One crane hook lifts the whole radiator by an eye on its top pipe. A second eye on the bottom pipe steadies it while it is laid down.

The pipe is level, of S355 steel, 88.9 mm in diameter with a 3.6 mm wall, and the piece stands on its crown, which is your datum. The hook carries a 1 t shackle with a pin of about 11 mm and a jaw of about 17 mm. Allow 5 kN straight away from the pipe. Nothing may stand more than 100 mm above the crown.

It stays on the radiator outdoors for life. Yearly need: 4,000.

A single plate does this, laser cut from 8 mm S235 and deburred. Once welded on, it is painted with the radiator against rust. It stands along the pipe, so its 64 mm foot spreads the pull lengthwise over the thin wall. The 17 mm jaw passes over the plate with room to spare.

The eye is 30 across, loose for the 11 mm pin, so the shackle goes in easily. Its centre is 30 above the crown, which leaves 15 of plate below the hole. The top is a half circle of radius 32 round the eye, and the whole lug stands 62 high.

Beside the eye 17 of plate remains on each side: 5,000 / (2 × 17 × 8) = 18 MPa. The plate is therefore lightly loaded. The weak place is the pipe wall beside the weld, where I estimate 190 MPa. The pipe's S355 yields at 355 MPa, and 355 / 190 = 1.9, so the grade will do; the estimate still needs a load test.

The part in build123d (millimetres):

```python
"""Lifting lug, drawn lying flat: the pipe's crown is at y = 0, and +Y points away from the pipe."""

from build123d import *

plate_t = 8
lug_w, lug_eye, lug_eye_h = 64, 30, 30  # for a 1 t shackle

with BuildPart() as lug:
    with BuildSketch():
        with BuildLine():
            sides = Polyline((-lug_w / 2, lug_eye_h), (-lug_w / 2, 0), (lug_w / 2, 0), (lug_w / 2, lug_eye_h))
            TangentArc(sides @ 1, sides @ 0, tangent=(0, 1))
        make_face()
        with Locations((0, lug_eye_h)):
            Circle(lug_eye / 2, mode=Mode.SUBTRACT)
    extrude(amount=plate_t / 2, both=True)

result = lug.part
```
